Design the bottom cover of a rainproof 40 x 20 mm servo case, 1,500 a year; it meets the body at 4.7 mm above its own underside, and all positions count from its centre and that underside. A 0.8 mm board lies with its lower face at z = 2.8, with hot transistors at x = -2.9 that reach down to z = 2.0, and a socket 9.75 mm wide from x = -14.9 to -8.8 that reaches down to z = 0.8; the lead enters along x at z = 1.8 with a rubber grommet of 11.7 x 2.5 mm. The body's spigot, 16 mm wide with 7.55 mm corners, runs from x = -8 to 18.05 and reaches down to z = 3.6, four M1.6 screws come from above on 35.6 x 15.6 mm with their tips at z = 0.65, and a side mount needs an M1.6 thread in the -y wall at x = -11.9, z = 2.

The transistors' heat has to leave through this cover, so it is aluminium, 6061-T6, milled from bar and anodised. The tray is 36.2 x 16.1 mm, which leaves the body's spigot 0.05 mm at each side and at its rounded end.

Its floor is 1 mm thick, 1 mm below the transistors, a gap that a soft thermal pad fills. Under the socket that floor would touch, so it drops to 0.7 mm there and leaves 0.1 mm of air.

The end wall has a slot of 11.4 x 2.2 mm, 0.3 mm smaller than the grommet each way, so the rubber seals under squeeze. An O-ring groove, 1 mm wide and 0.6 mm deep, runs round the tray inside the four screws. The screws thread into the cover itself over about 4 mm, which saves nuts. A small boss left standing in the tray gives the side mount's blind thread its depth without opening the case.

CAD program (CadQuery, mm):

```python
"""Bottom cover."""

from math import radians, tan
import cadquery as cq

LENGTH, WIDTH, CORNER_R = 40, 20, 2
LOW_SEAM = 4.7
EDGE_CHAMFER = 0.3
SEAM_CHAMFER = 0.1
LEAD_IN = 0.15
SCREW_D = 1.6
SCREW_CORE_D = 1.25
CASE_SCREW_GRID = (35.6, 15.6)
PORT_CHAMFER = 0.1
SIDE_HOLE_X, SIDE_HOLE_Z = -11.9, 2
SIDE_THREAD_DEPTH, SIDE_DRILL_DEPTH, SIDE_BOSS_W, SIDE_BOSS_DEPTH = 2.2, 2.8, 3.2, 3.7
FLOOR = 1
BOARD_Z = 2.8
SEAL_PATH = (38.1, 18, 8.55)  # length, width and corner radius: it runs inside the case screws
GROOVE_W = 1
GROOVE_DEPTH = 0.6
GROOVE_LAND = 0.45
TRAY_INSET = GROOVE_W / 2 + GROOVE_LAND
POCKET_R = 1.6
SOCKET_MOUTH = -14.9
SOCKET_L = 6.1
SOCKET_H = 2
LEAD_Z = BOARD_Z - SOCKET_H / 2
WINDOW_W = 11.4
WINDOW_H = 2.2
BAY_FLOOR, BAY_END = LEAD_Z - WINDOW_H / 2, SOCKET_MOUTH + SOCKET_L + 1.5


def rounded_block(length, width, radius, z0, z1):
    """A block from z0 to z1 with rounded upright edges."""
    return (
        cq.Workplane("XY", origin=(0, 0, z0))
        .rect(length, width)
        .extrude(z1 - z0)
        .edges("|Z")
        .fillet(radius)
    )


def drilled(plane, d, depth, core_d, core_depth, lead_in, point=118):
    """A blind hole along the plane's y from its mouth: lead-in, full diameter, core hole, drill point."""
    return (
        plane.moveTo(0, 0)
        .lineTo(d / 2 + lead_in, 0)
        .lineTo(d / 2, lead_in)
        .lineTo(d / 2, depth)
        .lineTo(core_d / 2, depth)
        .lineTo(core_d / 2, core_depth)
        .lineTo(0, core_depth + core_d / 2 / tan(radians(point / 2)))
        .close()
        .revolve(360, (0, 0), (0, 1))
    )


def track(inset):
    """The seal's path, drawn in by inset: length, width, corner radius."""
    return SEAL_PATH[0] - 2 * inset, SEAL_PATH[1] - 2 * inset, SEAL_PATH[2] - inset


def groove():
    z0 = LOW_SEAM - GROOVE_DEPTH
    outer = rounded_block(*track(-GROOVE_W / 2), z0, LOW_SEAM)
    return outer.cut(rounded_block(*track(GROOVE_W / 2), z0, LOW_SEAM))


def tray():
    """The bottom cover's pocket, which passes round the boss of the side hole."""
    boss = rounded_block(SIDE_BOSS_W, 2 * SIDE_BOSS_DEPTH, 0.8, FLOOR, LOW_SEAM)
    return (
        rounded_block(*track(TRAY_INSET), FLOOR, LOW_SEAM)
        .cut(boss.translate((SIDE_HOLE_X, -WIDTH / 2, 0)))
        .faces(">Z")
        .wires()
        .toPending()
        .offset2D(-POCKET_R)
        .offset2D(POCKET_R)
        .extrude(FLOOR - LOW_SEAM, combine=False)
    )


def bay():
    """The tray's floor is lower under socket and plug."""
    window = (
        cq.Workplane("XY", origin=(BAY_END - LENGTH / 2, 0, 0))
        .rect(LENGTH, WINDOW_W)
        .extrude(LOW_SEAM)
    )
    return (
        rounded_block(*track(TRAY_INSET), BAY_FLOOR, FLOOR)
        .intersect(window)
        .edges("|Z")
        .filter(lambda e: abs(e.Center().y) > WINDOW_W / 2 - 0.01)
        .fillet(POCKET_R)
    )


cover = (
    rounded_block(LENGTH, WIDTH, CORNER_R, 0, LOW_SEAM)
    .faces("<Z")
    .chamfer(EDGE_CHAMFER)
    .faces(">Z")
    .chamfer(SEAM_CHAMFER)
    .cut(tray())
    .cut(bay())
)

# the lead's window, with a lead-in round its mouth
window = (
    cq.Workplane("YZ", origin=(-LENGTH / 2, 0, LEAD_Z))
    .slot2D(WINDOW_W, WINDOW_H)
    .extrude(LENGTH / 2 + SOCKET_MOUTH)
)
mouth = cq.selectors.BoxSelector(
    (-LENGTH / 2 - 0.1, -WINDOW_W / 2 - 0.1, LEAD_Z - WINDOW_H / 2 - 0.1),
    (-LENGTH / 2 + 0.1, WINDOW_W / 2 + 0.1, LEAD_Z + WINDOW_H / 2 + 0.1),
    boundingbox=True,
)
cover = cover.cut(window).edges(mouth).chamfer(LEAD_IN)

cover = cover.cut(groove())

case_screws = (
    cq.Workplane("XY")
    .rarray(*CASE_SCREW_GRID, 2, 2)
    .circle(SCREW_D / 2)
    .extrude(LOW_SEAM)
)
cover = cover.cut(case_screws)

side_hole = drilled(
    cq.Workplane("XY", origin=(SIDE_HOLE_X, -WIDTH / 2, SIDE_HOLE_Z)),
    SCREW_D,
    SIDE_THREAD_DEPTH,
    SCREW_CORE_D,
    SIDE_DRILL_DEPTH,
    PORT_CHAMFER,
)
result = cover.cut(side_hole)
```
